Four coil springs preload the actuators of a vacuum stage. Each needs a seat at its fixed end, and the seat has to bridge a slot with a ceramic actuator in it.

- Datum: floor of a round recess in a steel plate, 10.5 mm across and 0.45 deep.
- A slot 7.6 mm wide crosses the middle of the recess. The ceramic lies 0.3 mm below the floor and must not be touched.
- Above the plate the seat stands in an 11 mm hole through a moving lever.
- Spring: 8 mm outside, 5 mm inside, 16.5 mm free length, 32.3 N/mm. Its far end bears 14.5 mm above the datum.
- The spring must give at least 90 N, stay centred, and reaches 102 N in use.
- Vacuum, 80 °C bake.
- 200 a year.

The seat is a small beam across the slot as well as a locating disc. At 10.4 mm across it drops into the recess and rests on the plate at both sides of the slot.

Its 1 mm thickness sets the spring to 13.5 mm, which gives 3 × 32.3 = 97 N. Half a millimetre less would give 81 N, below the limit. As a beam with all 102 N at mid-span, it sees 102 × 7.6 / 4 over 1.73 mm³, or 112 MPa. Stainless 304 yields at about 205, and the sag is a few micrometres, so the ceramic stays clear.

A pilot 4.8 mm across and 1.5 high centres the end coil with 0.1 mm all round; its chamfer leads the spring on. Both diameters are turned in one chucking, pilot first. The parted face is then lapped flat, as it beds on the plate.

CAD program (CadQuery, mm):

```python
"""Spring seat."""

import cadquery as cq

EDGE = 0.3
SEAT_D, SEAT_T, PILOT_D, PILOT_H = 10.4, 1, 4.8, 1.5

result = (
    cq.Workplane("XY")
    .circle(SEAT_D / 2)
    .extrude(SEAT_T)
    .faces(">Z")
    .workplane()
    .circle(PILOT_D / 2)
    .extrude(PILOT_H)
    .faces(">Z")
    .edges()
    .chamfer(EDGE)
)
```
